- Joins two neighbouring AA cells in series at the end of a toy's battery bay; up to 0.9 A.
- Datum: the bay's floor at its end wall, midway between the two cells.
- Cells: axes 7.15 mm above the floor and 14.7 mm apart. They are 49.2 to 50.5 mm long in a 53.6 mm bay with a contact at each end, so each contact takes up about 1.55 to 2.2 mm.
- A rib on the wall stands 3.05 mm from each cell's axis, on the side away from the other cell.
- The end wall has a recess 0.5 mm deep from 8.5 mm upward.
- Floor: 1.2 mm thick, with a slot of 0.9 × 3.5 mm at the wall under each cell. The space behind the floor is free.
- Cells are slid in from above, many times over.
- 200,000 a year.

One strip has to be spring, conductor and fixing. Stainless 301, 0.2 mm thick, is stamped and bent, then nickel plated for a steady contact.

Two leaves, 6 mm wide, fit between the ribs. They lean out from the wall at 19.5°, crest against the cell and turn back, so the tips point into the recess and a cell slides in over them without catching. The bends have a 1.2 mm radius, six times the thickness, to spare the spring.

On a cell the leaves sit at about 12.5°, with the crest 1.75 mm from the wall. Made so, they would fall 0.45 mm short of the shortest cell, which needs 2.2 mm. So LEAF_FREE bends the root 7° further, to 19.5°, while the straight above it stays 6.9 mm long. Without LEAF_FREE, a new angle in LEAF_BENDS wouldn't do: leaf_run() would shorten the straight to 4.2 mm, and the crest would stay at 1.75 mm. With LEAF_FREE the free crest stands 2.6 mm from the wall and presses on every cell, while the tips, 1.4 mm out, still lie behind the end of the longest. That cell stresses the root to about 1200 MPa, so the strip must be spring-hard.

A strip 1.5 mm high joins the leaves along the floor. Over 14.7 mm it has about 35 mΩ, which costs 0.03 V at 0.9 A.

Under each leaf a 3.4 mm tag passes through the floor's slot and is folded over behind it. That holds the contact without screw or glue. Each tag has a 1 mm hole where a lead could be soldered.

CAD program (CadQuery, mm):

```python
"""Bridge contact, drawn as in the empty bay: leaves free, tags folded.

y runs up from the bay's floor, z from the end wall toward the cells.
"""

import math
import cadquery as cq

BAY_HALF = 26.8
CELL_L = 50.3
CELL_PITCH = 14.7
STRIP = 0.2
LEAF_W = 6
BRIDGE_H = 1.5
LEAF_ROOT = 1.6
TAG_W = 3.4
TAG_STEM = 0.8
TAG_R = 1.2
TAG_END = 2.2
TAG_HOLE = 1
LEAF_BENDS = (12.5, 49)  # at the root, on a cell, and at the crest
LEAF_R = 1.2
LEAF_TIP = 2.2
LEAF_PRESS = 0.1
LEAF_FREE = 7  # the root is bent so much further than it sits, to reach the shortest cell
BRIDGE_LEAVES = [-CELL_PITCH / 2, CELL_PITCH / 2]


def leaf_run():
    """The straight of a contact's leaf that brings its crest onto the cell."""
    up, down = (math.radians(a) for a in LEAF_BENDS)
    rise = BAY_HALF - CELL_L / 2 + LEAF_PRESS
    return (rise - (LEAF_R + STRIP) * 2 * (1 - math.cos(up)) - STRIP * math.cos(up)) / math.sin(up)


def bent_strip(width, heading, root, radius, bends):
    """A strip from y = 0: a straight root, then an (angle, straight) for each bend."""
    y, z, a = 0, STRIP / 2, math.radians(heading)
    stations = [(y, z, a)]

    def step(length, turn=0):
        nonlocal y, z, a
        y += length * math.cos(a + turn / 2)
        z += length * math.sin(a + turn / 2)
        a += turn
        stations.append((y, z, a))

    step(root)
    for angle, straight in bends:
        half = math.radians(angle) / 2
        chord = 2 * (radius + STRIP / 2) * math.sin(abs(half) / 2)
        step(chord, half)  # middle of the bend
        step(chord, half)
        step(straight)

    t = STRIP / 2
    left = [(y - t * math.sin(a), z + t * math.cos(a)) for y, z, a in stations]
    right = [(y + t * math.sin(a), z - t * math.cos(a)) for y, z, a in reversed(stations)]
    outline = cq.Workplane("YZ").moveTo(*left[0])
    for side, across in ((left, right[0]), (right, left[0])):
        outline = outline.lineTo(*side[1])
        for i in range(2, len(side), 3):
            outline = outline.threePointArc(side[i], side[i + 1]).lineTo(*side[i + 2])
        outline = outline.lineTo(*across)
    return outline.close().extrude(width / 2, both=True)


up, down = LEAF_BENDS
up += LEAF_FREE  # leaf_run() keeps to the angle on a cell

leaf = bent_strip(LEAF_W, 0, LEAF_ROOT, LEAF_R, [(up, leaf_run()), (-down, LEAF_TIP)])

eye = (0, -TAG_STEM - TAG_R - STRIP / 2, STRIP + TAG_R + TAG_END - (TAG_HOLE + 0.1))
tag = bent_strip(TAG_W, 180, TAG_STEM, TAG_R, [(-90, TAG_END)]).cut(
    cq.Workplane("XZ", origin=eye).circle(TAG_HOLE / 2).extrude(STRIP, both=True)
)

result = cq.Workplane("XY").box(
    max(BRIDGE_LEAVES) - min(BRIDGE_LEAVES) + LEAF_W, BRIDGE_H, STRIP, centered=(True, False, False)
)
for x in BRIDGE_LEAVES:
    result = result.union(leaf.translate((x, 0, 0))).union(tag.translate((x, 0, 0)))
```
